A pressure sensor must stand upright on the deck of a small test lander and read the engine's chamber through a thin tube from below.

Positions are from the sensor's axis, at the deck's surface.

- Sensor: G1/4 stud, 12 mm long, with its own face seal; hexagon 20 mm, body 27 mm across.
- Tube connector: M6 stud, 8 mm long, with its own face seal. It comes up on the same axis through a 15 mm hole in the deck.
- Deck: 4 mm thick here, with two 5.5 mm holes at x = -10 and +10, both at y = -10. Fixing is from below, with M5 x 12 screws.
- Pressure: 20 bar of steam and oxygen, standing still in the line.
- The sensor is tightened with a spanner while the part is on the deck.
- Required: two a year.

Sensor and tube share one axis, so a straight hole joins them and no cross drilling or plug is needed. I square a piece of 6061 in the vice to 32 x 32 mm, 50 mm high, drill it from top and bottom, and anodise it.

The top port is drilled 18.5 mm deep and tapped to 16 mm, so the 12 mm stud meets full thread. A 5 mm hole comes up from below until it breaks into that port. Its first 11 mm are tapped M6 for the 8 mm stud. Both seals bear on plain milled faces.

About 9 mm of metal stays beside the G1/4 thread, far more than 20 bar needs. The 32 mm width comes from the deck's holes, which lie 10 mm off the axis in both directions and keep 3.5 mm of wall to the outside. Their M5 threads are 9.5 mm deep. An M5 x 12 screw through 4 mm of deck uses 8 mm of that, and two screws stop the block turning under the spanner.

The model, in CadQuery:

```python
"""Tap block."""

from math import radians, tan
import cadquery as cq

UP = 1
DOWN = -1
# threads: diameter, pitch, core
M5 = (5, 0.8, 4.2)
M6 = (6, 1, 5)
G14 = (13.16, 1.337, 11.8)  # ISO 228 port G1/4


def tapped(at, along, thread, length, depth=None):
    """A tapped hole, drilled three pitches deeper than its thread unless a depth is given."""
    d, pitch, core = thread
    r = core / 2
    depth = depth or round(length + 3 * pitch, 1)
    section = [(0, 0), (d / 2, 0), (d / 2, length), (r, length), (r, depth), (0, depth + r / tan(radians(59)))]
    return (
        cq.Workplane("XZ", origin=at)
        .polyline([(x, along * y) for x, y in section])
        .close()
        .revolve(360, (0, 0), (0, 1))
    )


BLOCK_H = 50
BLOCK_EDGE = 2
STAND_SCREWS = [(-10, -10), (10, -10)]
STAND_W = 32
STUD = {G14: 12, M6: 8}  # lengths of the stud ends: G threads to ISO 1179, M6 as on the tube connector; each has its own seal
PORT_TAP = {thread: round(length + 0.5 + 2.5 * thread[1]) for thread, length in STUD.items()}  # the tap's tip: full thread 0.5 past the stud, and 2.5 pitches of lead
PORT_DRILL = 18.5  # tap drill depth of ISO 1179-1

piece = (
    cq.Workplane("XY")
    .rect(STAND_W, STAND_W)
    .extrude(BLOCK_H)
    .edges("|Z")
    .fillet(BLOCK_EDGE)
    .cut(tapped((0, 0, BLOCK_H), DOWN, G14, PORT_TAP[G14], PORT_DRILL))
)
for x, y in STAND_SCREWS:
    piece = piece.cut(tapped((x, y, 0), UP, M5, 9.5))

result = piece.cut(tapped((0, 0, 0), UP, M6, PORT_TAP[M6], BLOCK_H - 10))
```
